Between a gearmotor and the track wheel of a small robot, this part carries 0.3 N·m at stall and a 13 N side pull at z = 21 mm, where z runs outward along the shaft from the gearbox's mounting face. The gearbox has a 7 mm boss up to z = 2.5 and a 4 mm shaft up to z = 12, with a flat 1.5 mm off the axis from z = 4; the wheel is two 2 mm plates, at z = 12.5 to 14.5 and 27.5 to 29.5, whose centre openings may be shaped to suit, and the pillars between them leave a 6.2 mm radius free. The wheel must come off with hand tools, which can reach in sideways only between z = 1.5 and 8.7; 2,000 are needed a year, for dry indoor use.

Free-cutting brass turned from 10 mm bar stays inside the 6.2 mm radius and takes small threads cleanly. The hub is 24.5 mm long: it starts 0.5 mm clear of the boss and ends against the outer plate.

- **Shaft.** A reamed 4 mm bore, 11 mm deep, takes the 9 mm of shaft inside the hub. An M3 set screw sits 4 mm from the motor end, at z = 7, where it meets the shaft's flat and a key can reach it. The wall gives it 3 mm of thread.
- **Inner plate.** A flat 4.2 mm off the axis runs from 8.5 mm to the outer end, so the plate slides on and is keyed. The flat's edge lies 2.7 mm off its middle, so a stall puts about 110 N there.
- **Outer plate.** An M3 thread 8 mm deep in the end takes a screw that clamps this plate.

Chamfers of 0.4 mm lead the shaft in and the plate on.

The model, in CadQuery:

```python
"""Drive hub. Its motor end is on z = 0 here, which is z = 3 in the brief; z runs outward in both.

TRACK_Y, WHEEL_Y and HUB_Y are measured from the robot's middle, where the gearbox's mounting face lies at 46.
"""

import cadquery as cq

M3 = 3
M3_CORE = 2.5
TRACK_Y = 67
PLATE_T = 2
STANDOFF_L = 13
WHEEL_W = STANDOFF_L + 2 * PLATE_T
WHEEL_Y = TRACK_Y - WHEEL_W / 2  # the wheel's face toward the gearbox
HUB_D = 10
HUB_Y = 49
HUB_FLAT = 4.2
HUB_CHAMFER = 0.4
HUB_L = WHEEL_Y + WHEEL_W - PLATE_T - HUB_Y
HUB_FLAT_FROM, HUB_BORE_L, HUB_THREAD_L, SET_SCREW_Z = 8.5, 11, 8, 4
HUB_DRILL, HUB_DRILL_L = 3.8, HUB_BORE_L + 0.7
SHAFT_D = 4

hub = cq.Workplane("XY").circle(HUB_D / 2).extrude(HUB_L).edges("%CIRCLE").chamfer(HUB_CHAMFER)
flat = (
    cq.Workplane("XY")
    .box(HUB_D, HUB_D, HUB_L, centered=(False, True, False))
    .translate((HUB_FLAT, 0, HUB_FLAT_FROM))
)
hub = hub.cut(flat)
hub = hub.faces(">Z").workplane(origin=(0, 0, 0)).hole(M3_CORE)

# reamed for the 4 mm D shaft of a 25GA370, down to the drill's point
bore, drilled = SHAFT_D / 2, HUB_DRILL / 2
shaft_bore = (
    cq.Workplane("XZ")
    .polyline([
        (0, 0), (bore + HUB_CHAMFER, 0), (bore, HUB_CHAMFER), (bore, HUB_BORE_L), (drilled, HUB_BORE_L), (drilled, HUB_DRILL_L),
        (0, HUB_DRILL_L + 0.3 * HUB_DRILL),
    ])
    .close()
    .revolve(360, (0, 0, 0), (0, 1, 0))
)
hub = hub.cut(shaft_bore)
hub = hub.faces(">Z").workplane(origin=(0, 0, 0)).hole(M3, HUB_THREAD_L)

set_screw = cq.Workplane("YZ", origin=(0, 0, SET_SCREW_Z)).circle(M3 / 2).extrude(HUB_D)
hub = hub.cut(set_screw)

result = hub
```
